We need the floor of a spraying drone's six-sided electronics bay, 300 a year. Datum is the body's centre; six arms lie 60° apart, the first along x.

- Arm roots, 38 mm wide, stand on it. Each has M3 threads 168 and 204 mm out, 14 mm either side of the arm's line. From 214 mm out to their joint faces at 222 mm, the roots reach down past the floor's edge, so the floor must end short of 214 mm.
- Midway between arms stand 3 mm walls, inner face 186 mm out, each with two 24 mm tabs centred 38 mm either side.
- M3 spacers: six at 176 mm between the arms, four at 107 mm on the x and y axes.
- M3 board posts: 62 mm out at 30, 150, 210 and 330°. Fuse holder: M3 at (±6, 84).
- Grommets for 7 mm holes in 3 mm sheet: (58, 176), (40, 176), (-34, 176), (-141, -110).

At peak thrust each arm pulls outward with 850 N. Rain that gets in must drain.

This is a flat piece with many holes, so I rout it from 3 mm phenolic laminate. It needs no tooling, does not conduct under the electronics, and suits the grommets.

Four M3 screws share an arm's 850 N. That is 212 N on 3 x 3 mm of hole wall, or 24 MPa, which the laminate carries without inserts.

The outline is a hexagon, 196 mm from centre to side. Its corners are cut off at 213 mm, 1 mm short of where the roots reach down. The sides step in by 3 mm along their middles.

The wall slots are 3.2 mm wide with a straight run of 24.2 mm. Their round ends lie beyond that, so a square tab enters without filing. All M3 holes are 3.4 mm. Six more of that size, 165 mm out between the arms, drain the floor just inside the walls.

The model, in FreeCAD:

```python
"""Bottom plate."""

import FreeCAD as App
import Part
from FreeCAD import Vector
import math

ARMS = range(6)
ARM_STEP = 60
SIDES = (1, -1)
CLEAR_M3 = 3.4
PLATE_T = 3
PLATE_FLAT, PLATE_CORNER = 196, 213
EDGE_RECESS, RECESS_HALF = 3, 66
WALL_R = 186
TAB_X, TAB_L = 38, 24
BAY_DRAIN_R = 165
EDGE_SPACER_R = 176
HATCH_SPACER_R = 107
GROMMET_HOLE = 7
PUMP_GROMMET, SENSOR_GROMMET = (58, 176), (-141, -110)
AERIAL_GROMMETS = [(40, 176), (-34, 176)]
BELLY_GROMMETS = [PUMP_GROMMET, SENSOR_GROMMET, AERIAL_GROMMETS[0]]
ROOT_ROWS, ROOT_SCREW_Y = (168, 186, 204), 14  # rows from the aircraft's centre
FUSE_Y = 84
POST_R = 62
POST_ANGLES = (30, 150, 210, 330)


def polar(radius, angle):
    return radius * math.cos(math.radians(angle)), radius * math.sin(math.radians(angle))


def turned(x, y, angle):
    return polar(math.hypot(x, y), math.degrees(math.atan2(y, x)) + angle)


EDGE_SPACERS = [polar(EDGE_SPACER_R, ARM_STEP * (k + 0.5)) for k in ARMS]
HATCH_SPACERS = [polar(HATCH_SPACER_R, 90 * k) for k in range(4)]
BAY_DRAINS = [polar(BAY_DRAIN_R, ARM_STEP * (k + 0.5)) for k in ARMS]
BOARD_POSTS = [polar(POST_R, angle) for angle in POST_ANGLES]
FUSE_SCREWS = [(6 * s, FUSE_Y) for s in SIDES]


def outline(points):
    """A closed outline; the third number rounds that corner."""
    corners = [Vector(x, y, 0) for x, y, radius in points]
    arcs = []
    for i, (x, y, radius) in enumerate(points):
        p = corners[i]
        back = (corners[i - 1] - p).normalize()
        ahead = (corners[(i + 1) % len(corners)] - p).normalize()
        half = back.getAngle(ahead) / 2
        setback = radius / math.tan(half)
        middle = (back + ahead).normalize() * (radius / math.sin(half) - radius)
        arcs.append((p + back * setback, p + middle, p + ahead * setback))
    edges = []
    for i, (start, middle, end) in enumerate(arcs):
        edges.append(Part.Arc(start, middle, end).toShape())
        edges.append(Part.LineSegment(end, arcs[(i + 1) % len(arcs)][0]).toShape())
    return Part.Face(Part.Wire(edges))


def slot(length, width):
    """A slot along y, with its length taken between the end centres."""
    r, h = width / 2, length / 2
    return Part.Face(Part.Wire([
        Part.LineSegment(Vector(r, -h, 0), Vector(r, h, 0)).toShape(),
        Part.Arc(Vector(r, h, 0), Vector(0, h + r, 0), Vector(-r, h, 0)).toShape(),
        Part.LineSegment(Vector(-r, h, 0), Vector(-r, -h, 0)).toShape(),
        Part.Arc(Vector(-r, -h, 0), Vector(0, -h - r, 0), Vector(r, -h, 0)).toShape(),
    ]))


def holes(shape, d, low, high, at):
    return shape.cut([Part.makeCylinder(d / 2, high - low, Vector(x, y, low)) for x, y in at])


def body_plate(rows):
    """The six-sided blank with its wall slots and the holes for roots and spacers."""
    tip = (PLATE_FLAT / math.cos(math.radians(30)) - PLATE_CORNER) * math.tan(math.radians(60))
    corner = [(PLATE_CORNER, -tip, 6), (PLATE_CORNER, tip, 6)]
    inner = PLATE_FLAT - EDGE_RECESS
    edge = [(PLATE_FLAT, -RECESS_HALF - 6, 4), (inner, -RECESS_HALF, 4), (inner, RECESS_HALF, 4), (PLATE_FLAT, RECESS_HALF + 6, 4)]
    rim = [(*turned(x, y, ARM_STEP * (k + shift)), r)
           for k in ARMS for shift, run in ((0, corner), (0.5, edge)) for x, y, r in run]
    plate = outline(rim).extrude(Vector(0, 0, PLATE_T))

    wall_slot = slot(TAB_L + 0.2, PLATE_T + 0.2).extrude(Vector(0, 0, PLATE_T))
    plate = plate.cut([
        wall_slot.translated(Vector(WALL_R + PLATE_T / 2, s * TAB_X, 0)).rotated(
            Vector(0, 0, 0), Vector(0, 0, 1), ARM_STEP * (k + 0.5))
        for k in ARMS for s in SIDES])

    root_screws = [turned(x, s * ROOT_SCREW_Y, ARM_STEP * k) for k in ARMS for x in rows for s in SIDES]
    return holes(plate, CLEAR_M3, 0, PLATE_T, root_screws + EDGE_SPACERS + HATCH_SPACERS)


part = body_plate(ROOT_ROWS[::2])
part = holes(part, CLEAR_M3, 0, PLATE_T, BOARD_POSTS + FUSE_SCREWS + BAY_DRAINS)
part = holes(part, GROMMET_HOLE, 0, PLATE_T, BELLY_GROMMETS + AERIAL_GROMMETS[1:])

result = part
Part.show(result)
```
